- Holds the front bearing of a gear shaft inside a robot wrist; six a year.
- Datum: the front face of a cast aluminium wall 14 mm thick; x forward on the shaft's axis. The wall has a reamed hole of 36 mm.
- The bearing is 15 x 28 x 7 mm, and its rear face is at x -68.
- The shaft's mitre gear sits just behind it. Its teeth come forward to x -72; its face, inside them, lies at x -75. A spacer ring between that face and the bearing, 19 mm across and 7 mm long, turns with the shaft.
- A crossing gear's teeth come within 20 mm of the axis.
- Loads at the bearing: about 710 N across the axis, and 180 N pushing rearward.
- Holder and bearing go in from the front. A screw in the shaft's end, with an 18 mm washer, is then tightened through the holder.

The bearing sits well behind the wall, close to its gear, so the holder is a long sleeve turned from 6061 and pressed in from the front. The 14 mm in the wall are 36.06 mm across for the press fit, and a 44 mm head stops it at the face.

Behind the wall the sleeve is 35.5 mm across. It slides through the hole before the press fit begins, and passes the crossing gear's teeth with about 2 mm to spare. It ends at x -70, also 2 mm short of the shaft's own gear.

A lip 2 mm thick, bored to 24 mm, stands behind the bearing's outer ring and takes the rearward push. In front, the bore opens to 30 mm for the bearing, washer and key.

That leaves a wall of 2.75 mm. With 710 N at 50 mm from the casting, it sees about 17 MPa.

The model, in build123d:

```python
"""Nose holder. Pressed into the fork's throat, it carries shaft 6 in front of its mitre gear and takes the gear's thrust on its lip. The throat is the brief's cast wall, and Z is the brief's x, from the wall's front face."""

from build123d import *

PLAY = 0.02  # comes off spigots and shafts
PRESS = 0.02  # comes off the seats of bearings
APEX = {5: -315, 6: -240}  # the mitre pairs, from the wrist centre
MITRE_TOE = 23
BEARINGS = {6202: (15, 21.4, 35, 11), 6902: (15, 19.5, 28, 7), 6305: (25, 37, 62, 17), 6908: (40, 48, 62, 12), 61820: (100, 108, 125, 13)}  # bore, over the inner ring, outside, width
BEARING_SEATS = {size: outside + (PLAY if size == 6202 else -PRESS) for size, (_, _, outside, _) in BEARINGS.items()}  # the 6202s are pressed on their shaft and slide into their cartridge
SPACERS = {"Stop": (8.4, 16, 4), "Cartridge": (30, 34.9, 16.9), "Gear 5": (25.1, 32, 12), "Gear 6": (15.1, 19, 7), "Rail": (6.4, 16, 10)}
NOSE_D = 36
NOSE_BORE = 30
NOSE_LIP = (24, 2)
FORK_THROAT = -188
FORK_ROOM = (-372, -202, 50)
CUT = Mode.SUBTRACT


def outline(points, radii=0):
    """A polygon with rounded corners; radii is one for all or one for each."""
    radii = radii if isinstance(radii, (list, tuple)) else [radii] * len(points)
    if sum(a[0] * b[1] - a[1] * b[0] for a, b in zip(points, [*points[1:], points[0]])) < 0:
        points, radii = points[::-1], radii[::-1]
    face = Face(Wire.make_polygon(points))
    for p, r in zip(points, radii):
        if r:
            face = face.fillet_2d(r, [min(face.vertices(), key=lambda v: (Vector(v) - Vector(p)).length)])
    return face


def turned(points, at=Location(), radii=0):
    """The solid of revolution about Z of a profile of (radius, z)."""
    return at * Solid.revolve(Plane.XZ * outline(points, radii), 360, Axis.Z)


def rod(d, z0, z1, at=Location()):
    return at * Solid.make_cylinder(d / 2, abs(z1 - z0), Plane((0, 0, min(z0, z1))))


def seat(d, depth, at, lead=0.5, over=20):
    """A bore that goes in from z = 0, with its lead-in."""
    return turned([(0, -depth), (d / 2, -depth), (d / 2, -lead), (d / 2 + lead, 0), (d / 2 + lead, over), (0, over)], at)


def stepped(*steps, lead=0.5):
    """The outside of a turned piece from (diameter, from, to), with a lead-in at both ends."""
    points = [q for d, a, b in steps for q in ((d / 2, a), (d / 2, b))]
    (r0, z0), (r1, z1) = points[0], points[-1]
    return [(r0 - lead, z0), (r0, z0 + lead), *points[1:-1], (r1, z1 - lead), (r1 - lead, z1)]


def bored(profile, bore=0):
    return turned([(bore / 2, profile[0][1]), *profile, (bore / 2, profile[-1][1])])


THROAT_WALL = FORK_THROAT - FORK_ROOM[1]
NOSE_BEARING_Z = APEX[6] - MITRE_TOE + SPACERS["Gear 6"][2] - FORK_THROAT
NOSE_PROFILE = stepped((NOSE_D - 0.5, NOSE_BEARING_Z - NOSE_LIP[1], -THROAT_WALL - 2), (NOSE_D + 0.06, -THROAT_WALL, 0), (NOSE_D + 8, 0, 4))

with BuildPart() as p:
    add(bored(NOSE_PROFILE, NOSE_LIP[0]))
    add([seat(BEARING_SEATS[6902], 8, Pos(0, 0, NOSE_BEARING_Z + 8)), rod(NOSE_BORE, NOSE_BEARING_Z + 8, 10)], mode=CUT)

result = p.part
```
